A mower's front wheel, 190 mm across, has twelve free rollers round its rim so that it can also move sideways. Its hub is split at mid-width; this is the half toward the mower. Datum: the split is z = 0, z runs toward the mower; mm.

- Roller pins lie in the split, half in each part, tangent to the rim. Six are 4 x 45 at radius 73.5, every 60 degrees; six are 4 x 30 at radius 77.5, midway between.
- Rollers: 43 diameter x 34.6 long, and 35 x 20.6.
- The other half has twelve bosses for 2.9 tapping screws at radius 82, 12.4 degrees either side of each short pin's middle.
- Bearing: 28 outside, 8 wide, z 11 to 19; a 20 mm boss of the arm stands behind it.
- A fixed housing, 72 x 83, begins at z 37.
- Load: 180 N on any one roller.
- Wet grass tries to wind in. 20,000 a year.

Splitting the wheel in the plane of the pins lets each half be moulded in a straight pull and the rollers be laid in loose. PA6-GF30 is stiff and tough enough for thin spokes.

Pockets clear the rollers by 0.3 mm at each end. Past them, a 2.1 mm wall carries each end of a long pin. As the wheel turns, the load runs out to the roller's end and most of it comes on one wall. All 180 N there would give 180 / (4 × 2.1) = 21.4 MPa, which this plastic stands. The spokes between the pockets are cored to keep their walls even, and the screw heads sit 3.5 mm from the split, close to the pins.

The middle is a hollow hexagon with a 3 mm face and six ribs that tie the bearing's seat to it. The seat is 28.15 mm, loose enough to glue the bearing in, against a 2 mm shoulder.

Two collars stand toward the mower, to z 31.5 and z 24. They surround the arm's boss and keep grass from winding round it beside the bearing.

The model, in CadQuery:

```python
"""Inner hub. Drawn like the outer half, and turned over on the wheel."""

import math
import cadquery as cq


def tan(angle):
    return math.tan(math.radians(angle))


def polar(radius, count, start=0):
    turns = [math.radians(start + 360 * k / count) for k in range(count)]
    return [(radius * math.cos(turn), radius * math.sin(turn)) for turn in turns]


def oblong(x0, x1, y0, y1, r=0):
    return [(x0, y0, r), (x1, y0, r), (x1, y1, r), (x0, y1, r)]


DRAFT = 1  # degrees, on walls
RIB_DRAFT = 0.6  # degrees, on ribs, bosses and bores
SMALL = dict(d=2.9, boss=6.4, pilot=2.3, clear=3.3, head=5.5, high=2.4)
BEARING_6001 = (12, 17.1, 28, 8)
GLUE_GAP = 0.15
OMNI_R = 95
OMNI_PAIRS = 6
BIG_ROLLER, SMALL_ROLLER = (21.5, 17, 45), (17.5, 10, 30)  # radius, half length, length of its pin
ROLLER_PIN = 4
ROLLER_GAP = 0.6
HUB_R, HUB_HALF, SPOKE_R, SPOKE_HALF = 59, 17, 77, 11
SPOKE_SCREW_TURNS = (17.6, 42.4)
SPOKE_SCREWS = [spot for turn in SPOKE_SCREW_TURNS for spot in polar(82, OMNI_PAIRS, turn)]
OMNI_BEARINGS = (-19, 3)
SPOKE_CORE = [(61, 19.7, 0.5), (74.3, 19.7, 0.8), (74.3, 27.7, 0.5)]
ROOT_CORE = (52.1, 21)


def inset(outline, by):
    """The outline (convex, counterclockwise) moved inward."""
    spots = [cq.Vector(x, y) for x, y, _ in outline]
    moved = []
    for k, (here, (_, _, r)) in enumerate(zip(spots, outline)):
        a = (here - spots[k - 1]).normalized()
        b = (spots[(k + 1) % len(spots)] - here).normalized()
        corner = here + cq.Vector(-a.y - b.y, a.x + b.x) * (by / (1 + a.dot(b)))
        moved.append((corner.x, corner.y, r and max(r - by, 0.4)))
    return moved


def rounded(plane, corners):
    """A closed wire on the workplane through corners (x, y, radius), each rounded by its radius."""
    spots, ends = [cq.Vector(x, y) for x, y, _ in corners], []
    for k, (here, (_, _, r)) in enumerate(zip(spots, corners)):
        a = (spots[k - 1] - here).normalized()
        b = (spots[(k + 1) % len(spots)] - here).normalized()
        half = a.getAngle(b) / 2
        start = here + a * (r / math.tan(half))
        middle = here + (a + b).normalized() * (r / math.sin(half) - r)
        end = here + b * (r / math.tan(half))
        ends.append([(p.x, p.y) for p in (start, middle, end)])
    path = plane.moveTo(*ends[-1][2])
    for (start, middle, end), (_, _, r) in zip(ends, corners):
        path = path.lineTo(*start)
        if r:
            path = path.threePointArc(middle, end)
    return path.close()


def straight(edge):
    return edge.Length() - (edge.endPoint() - edge.startPoint()).Length < 1e-7


def prism(outline, z0, z1, draft=DRAFT):
    """Stands on z0 and narrows toward z1."""
    low = rounded(cq.Workplane(origin=(0, 0, z0)), outline).val()
    high = rounded(cq.Workplane(origin=(0, 0, z1)), inset(outline, abs(z1 - z0) * tan(draft))).val()
    faces = []
    for face in cq.Solid.makeLoft([low, high], True).Faces():
        # the flat sides of a ruled loft, as planes
        if face.geomType() != "PLANE" and all(straight(edge) for edge in face.Edges()):
            sides = [cq.Edge.makeLine(edge.startPoint(), edge.endPoint()) for edge in face.Edges()]
            face = cq.Face.makeFromWires(cq.Wire.assembleEdges(sides))
        faces.append(face)
    return cq.Workplane(obj=cq.Solid.makeSolid(cq.Shell.makeShell(faces)))


def pin(x, y, d, tip, root):
    """A boss or core pin, d across at its tip and wider at its root."""
    high = abs(root - tip)
    cone = cq.Solid.makeCone(
        d / 2, d / 2 + high * tan(RIB_DRAFT), high, cq.Vector(x, y, tip), cq.Vector(0, 0, root - tip)
    )
    return cq.Workplane(obj=cone)


def bore(x, y, d, z0, z1):
    return cq.Workplane(origin=(x, y, z0)).circle(d / 2).extrude(z1 - z0)


def ring(profile):
    """A profile of corners (r, z), turned about z."""
    return cq.Workplane("XZ").polyline(profile).close().revolve(360, (0, 0), (0, 1))


def around(body, count, start=0):
    return [body.rotate((0, 0, 0), (0, 0, 1), start + 360 * k / count) for k in range(count)]


def omni_half(core):
    """What both halves of the hub share: hexagon, twelve spokes hollowed by this core, and the seats of the pins."""
    hexagon = [(x, y, 2) for x, y in polar(56.4, OMNI_PAIRS, 30)]
    profile = [
        (0, 0, 0),
        (SPOKE_R + SPOKE_HALF, 0, 0),
        (SPOKE_R + SPOKE_HALF - 0.2, SPOKE_HALF, 10.4),
        (SPOKE_R - 8, SPOKE_HALF, 12),
        (HUB_R + 0.15, 7.5, 0.6),
        (HUB_R - 0.05, HUB_HALF, 1),
        (0, HUB_HALF, 0),
    ]
    half = rounded(cq.Workplane("XZ"), profile).revolve(360, (0, 0), (0, 1))

    pockets = []
    for roller, start in ((BIG_ROLLER, 0), (SMALL_ROLLER, 180 / OMNI_PAIRS)):
        r, long, pin_long = roller
        outline = oblong(OMNI_R - 2 * r - 1.2, 100, -long - ROLLER_GAP, long + ROLLER_GAP, 1.2)
        pocket = prism(outline, -0.1, HUB_HALF + 1, -RIB_DRAFT)
        seat = cq.Workplane("XZ", origin=(OMNI_R - r, 0, 0)).cylinder(pin_long + 0.3, ROLLER_PIN / 2)
        pockets += around(pocket.union(seat), OMNI_PAIRS, start)

    under_spoke = (
        cq.Workplane("XZ")
        .polyline([(55, -1), (95, -1), (95, 8.4), (71, 8.4), (55, 2.9)])
        .close()
        .extrude(-40)
    )
    for hollow in (core.intersect(under_spoke), pin(*ROOT_CORE, 2.2, HUB_HALF - 4, -0.1)):
        for hand in (hollow, hollow.mirror("XZ")):
            pockets += around(hand, OMNI_PAIRS)

    for pocket in pockets:
        half = half.cut(pocket)
    return half.cut(prism(hexagon, -1, HUB_HALF - 3))


_, _, seat, wide = BEARING_6001
top = -OMNI_BEARINGS[0]

hub = omni_half(prism(SPOKE_CORE, -0.1, 9))
hub = hub.union(pin(0, 0, seat + 6, top, HUB_HALF - 1)).union(pin(0, 0, seat + 6, 0, HUB_HALF - 1))
for rib in around(prism(oblong(15, 49.5, -1.1, 1.1), 0, HUB_HALF - 2, -RIB_DRAFT), OMNI_PAIRS):
    hub = hub.union(rib)

hub = hub.union(ring([(33.2, HUB_HALF - 1), (36.2, HUB_HALF - 1), (35.8, 31.5), (33.5, 31.5)]))  # collar against grass
hub = hub.union(ring([(39.6, HUB_HALF - 1), (42, HUB_HALF - 1), (41.8, 24), (39.8, 24)]))

hub = (
    hub.cut(bore(0, 0, seat + GLUE_GAP, top - wide, top + 1))
    .cut(pin(0, 0, seat - 0.4, top - wide - 3, -1))
    .cut(bore(0, 0, seat - 4, 0, top))
)
for x, y in SPOKE_SCREWS:
    hub = hub.cut(pin(x, y, 5.9, 3.5, 12)).cut(bore(x, y, SMALL["clear"], -1, 5))

result = hub
```
